A servo motor turns a robot's waist through one pair of spur gears, running in the reducer's grease. The driven gear has 85 teeth of module 1.5 and 20°, is 15 mm wide, and lies 82.5 mm from the motor's axis. Measured from the motor's mounting face, it occupies 25 to 40 mm down. The motor shaft is 16 mm in diameter with a 5 mm key, has a shoulder 4 mm down and ends 40 mm down, with an M6 thread in its end. The part runs at 3,000 rpm in a round room of 48 mm, whose floor is 51 mm below the mounting face, and passes 3.2 N m steadily and 9.6 N m at peak, with frequent reversing. Sixty are needed a year.

The centre distance fixes the tooth count: 2 × 82.5 / 1.5 − 85 = 25. The tip diameter is then 40.5 mm, inside the 48 mm room.

Peak tooth force is 9.6 N m / 18.75 mm = 512 N. That is light for bending, but the teeth reverse often and play shows at the tool. I therefore hob 16MnCr5, case-harden it and grind it. The teeth are thinned by 0.08 mm for backlash.

The toothed part is 19 mm wide and overlaps the mating gear by 2 mm at each end, so the axial position isn't critical. A 28 mm hub reaches up to the shaft's shoulder. The whole is 38 mm long and stands 2 mm past the shaft's end, so that a washer and the M6 screw clamp the pinion and not the shaft. With a 2 mm washer and the screw's 6 mm head it reaches 50 mm down, 1 mm short of the room's floor. Above the keyway's corners 6 mm of steel remain to the tooth root.

CAD program (build123d, mm):

```python
"""Waist pinion. z = 0 is its toothed end, 42 mm below the motor's mounting face; z points up toward the motor."""

import math
from typing import NamedTuple
from build123d import *

LEAD_IN = 0.5


def ring(count, circle, start=0):
    return polar(circle, [start + 360 * k / count for k in range(count)])


def polar(circle, angles):
    return tuple((circle / 2 * math.cos(math.radians(a)), circle / 2 * math.sin(math.radians(a))) for a in angles)


def section(points):
    """Half the section of a round piece, from (radius, z) or (radius, z, chamfer)."""
    with BuildSketch(Plane.XZ) as sketch:
        Polygon(*chamfered(points), align=None)
    return sketch.sketch


def chamfered(points):
    out = []
    for before, here, after in zip([points[-1], *points], points, [*points[1:], points[0]]):
        for other in (before, after) if len(here) > 2 else ():
            share = here[2] / math.dist(here[:2], other[:2])
            out.append((here[0] + (other[0] - here[0]) * share, here[1] + (other[1] - here[1]) * share))
        out += [here] * (len(here) == 2)
    return out


class Servo(NamedTuple):
    frame: float
    spigot: float
    circle: float
    screw: int
    flange: float
    shaft: float
    shaft_length: float
    shaft_screw: int
    key: float
    stator: float  # lengths of the three sections
    brake: float
    encoder: float
    plug: tuple  # diameter, length
    grams: int

    @property
    def bolts(self):
        return ring(4, self.circle, 45)

    @property
    def length(self):
        return self.stator + self.brake + self.encoder

    @property
    def plugs(self):
        """Where the power lead and the encoder lead end."""
        if self.frame == 40:
            return [(x, self.frame / 2 + 3.5, self.stator / 3 + self.plug[1]) for x in (-6, 6)]  # on its side, pointing back
        return [(-self.frame / 2 - self.plug[1], 0, z) for z in (self.stator + self.brake / 2, self.length - self.encoder / 2)]


SERVO_90 = Servo(88, 80, 100, 6, 10, 16, 40, 6, 5, 84, 38, 34, (20, 22), 3900)
SHAFT_SHOULDER = 4
KEY_ROOM = 0.3
MODULE = 1.5
PINION_TEETH = 25
BACKLASH = 0.08
PINION_WIDTH, PINION_HUB = 19, 28
PINION_LENGTH = SERVO_90.shaft_length - SHAFT_SHOULDER + 2
PINION_PROFILE = [(SERVO_90.shaft / 2, 0, LEAD_IN), (MODULE * (PINION_TEETH + 2) / 2, 0), (MODULE * (PINION_TEETH + 2) / 2, PINION_WIDTH), (PINION_HUB / 2, PINION_WIDTH), (PINION_HUB / 2, PINION_LENGTH, LEAD_IN), (SERVO_90.shaft / 2, PINION_LENGTH, LEAD_IN)]


def tooth_gaps(teeth):
    """The gaps of an involute spur gear of 20 degrees; a tooth stands on +x."""
    pitch, pressure = MODULE * teeth / 2, math.radians(20)
    base, root, tip = pitch * math.cos(pressure), pitch - 1.25 * MODULE, pitch + MODULE + 0.3

    def flank(r, side):
        lean = math.acos(min(base / r, 1))
        half = math.pi / (2 * teeth) + BACKLASH / (2 * pitch) + math.tan(lean) - lean - math.tan(pressure) + pressure
        return (r * math.cos(half), side * r * math.sin(half))

    foot = max(base, root + 0.05)
    with BuildSketch() as gap:
        with BuildLine():
            for side in (-1, 1):
                Line(flank(root, side), flank(foot, side))
                Spline(*[flank(foot + (tip - foot) * share, side) for share in (0, 0.1, 0.3, 0.6, 1)])
            for r in (root, tip):
                Line(flank(r, -1), flank(r, 1))
        make_face()
    return [Rot(0, 0, 360 * (k + 0.5) / teeth) * gap.face() for k in range(teeth)]


def key_top(motor):
    """From the axis to the back of the motor shaft's key, DIN 6885."""
    return motor.shaft / 2 + 0.4 * motor.key


def keyway(motor, z0, z1):
    with Locations((0, 0, z0)):
        Box(key_top(motor) + KEY_ROOM, motor.key, z1 - z0, align=(Align.MIN, Align.CENTER, Align.MIN), mode=Mode.SUBTRACT)


with BuildPart() as part:
    revolve(section(PINION_PROFILE), axis=Axis.Z)
    extrude(tooth_gaps(PINION_TEETH), PINION_WIDTH, dir=(0, 0, 1), mode=Mode.SUBTRACT)
    keyway(SERVO_90, 0, PINION_LENGTH)

result = part.part
```
